- Top of an outrunner motor's rotor: it carries the magnet ring, seats the propeller and lets cooling air through. Heights are in mm above the motor's mounting face.
- Shaft: seat 5.53 across, with a 7 mm collar whose top is at 17. The cap stays on it for good.
- Propeller hub, 14 across, stands on the cap at 21.5.
- Steel ring: bore 31, outside 33.4, top edge at 15.4; must be centred.
- Fourteen magnets, 4.5 wide and 1.3 thick, line the ring with their tops at 13.9 and need equal spacing.
- Below: a stator 28 across and up to 13.8 high, with windings up to 15.6 high, out to 12.6 from the axis.
- 0.31 N m at up to 21,500 rpm. The finished rotor is balanced with putty.
- 8,000 a year, used in dust.

Concentricity comes first at this speed, so shaft bore, propeller seat and ring spigot are all turned on one axis. I use 7075-T6 for low mass at the rim, mill the openings afterwards, and anodise the part.

The 5.5 mm bore presses on the shaft. A 30.96 mm spigot centres the ring and leaves 0.02 mm all round for glue. Below the spigot, fourteen 4.6 mm gaps form a comb that spaces the magnets, so no separate jig sets their pitch.

Ten spokes, 1.2 mm wide, leave most of the crown open to air. At 0.31 N m each passes 0.31 / (10 x 0.0146) = 2.1 N at its outer end, which bends it to about 20 MPa. The crown rises toward the hub, so the spokes deepen inward. The underside stays about 1 mm above the windings. The inside of the rim gives the balancing putty a wall to sit against.

The part in CadQuery (millimetres):

```python
"""Bell cap. The glued bell is balanced with putty inside this cap's rim."""

from math import asin, cos, radians, sin
import cadquery as cq

STATOR_D = 28
AIR_GAP = 0.2
MAGNET_T = 1.3
MAGNET_W = 4.5
POLES = 14
GLUE = 0.04
LEAD_IN = 0.3
RING_BORE = STATOR_D + 2 * (AIR_GAP + MAGNET_T)
BELL_D, RING_Z, RING_H = 33.4, 5, 10.4
SPIGOT_L, SPIGOT_BORE = 1.5, 29.3
COMB_L, COMB_GAP = 1.2, MAGNET_W + 0.1  # teeth under the spigot set the magnets' pitch
RING_TOP = RING_Z + RING_H
CAP_CROWN = [(BELL_D / 2, 16.4), (15.6, 17.4), (8, 19.8), (6.5, 20.7)]  # radius, height
CAP_EAVE, CAP_HUB_Z, CAP_FLAT_D, SEAT_Z = 16.3, 17, 14, 21.5
SPOKES, SPOKE_W, WINDOW_IN, WINDOW_OUT, WINDOW_R = 10, 1.2, 7.5, 14.6, 1.1
SHAFT_SEAT_D = 5.5


def section(*points):
    """A half section (radius, height) to revolve about z."""
    return cq.Workplane("XZ").polyline(points).close()


def bell_window():
    inner, outer, half = WINDOW_IN, WINDOW_OUT, radians(180 / SPOKES)
    a_in = half - asin(SPOKE_W / 2 / inner)
    a_out = half - asin(SPOKE_W / 2 / outer)
    x_in, y_in = inner * cos(a_in), inner * sin(a_in)
    x_out, y_out = outer * cos(a_out), outer * sin(a_out)
    return (
        cq.Workplane("XY")
        .moveTo(x_in, -y_in)
        .lineTo(x_out, -y_out)
        .threePointArc((outer, 0), (x_out, y_out))
        .lineTo(x_in, y_in)
        .threePointArc((inner, 0), (x_in, -y_in))
        .close()
        .extrude(SEAT_Z)
        .edges("|Z")
        .fillet(WINDOW_R)
    )


spigot, bore, foot, c = (RING_BORE - GLUE) / 2, SHAFT_SEAT_D / 2, RING_TOP - SPIGOT_L - COMB_L, LEAD_IN
cap = section(
    (bore + c, CAP_HUB_Z), (CAP_FLAT_D / 2, CAP_HUB_Z), (SPIGOT_BORE / 2, CAP_EAVE), (SPIGOT_BORE / 2, foot), (spigot - c, foot),
    (spigot, foot + c), (spigot, RING_TOP), (BELL_D / 2, RING_TOP), *CAP_CROWN, (CAP_CROWN[-1][0], SEAT_Z), (bore, SEAT_Z),
    (bore, CAP_HUB_Z + c),
).revolve(360, (0, 0, 0), (0, 1, 0))

window = bell_window()
for i in range(SPOKES):
    cap = cap.cut(window.rotate((0, 0, 0), (0, 0, 1), i * 360 / SPOKES))

comb_gaps = (
    cq.Workplane("XY", origin=(0, 0, foot))
    .polarArray(SPIGOT_BORE / 2, 0, 360, POLES)
    .rect(2 * MAGNET_T, COMB_GAP)
    .extrude(COMB_L)
)
cap = cap.cut(comb_gaps)

result = cap
```
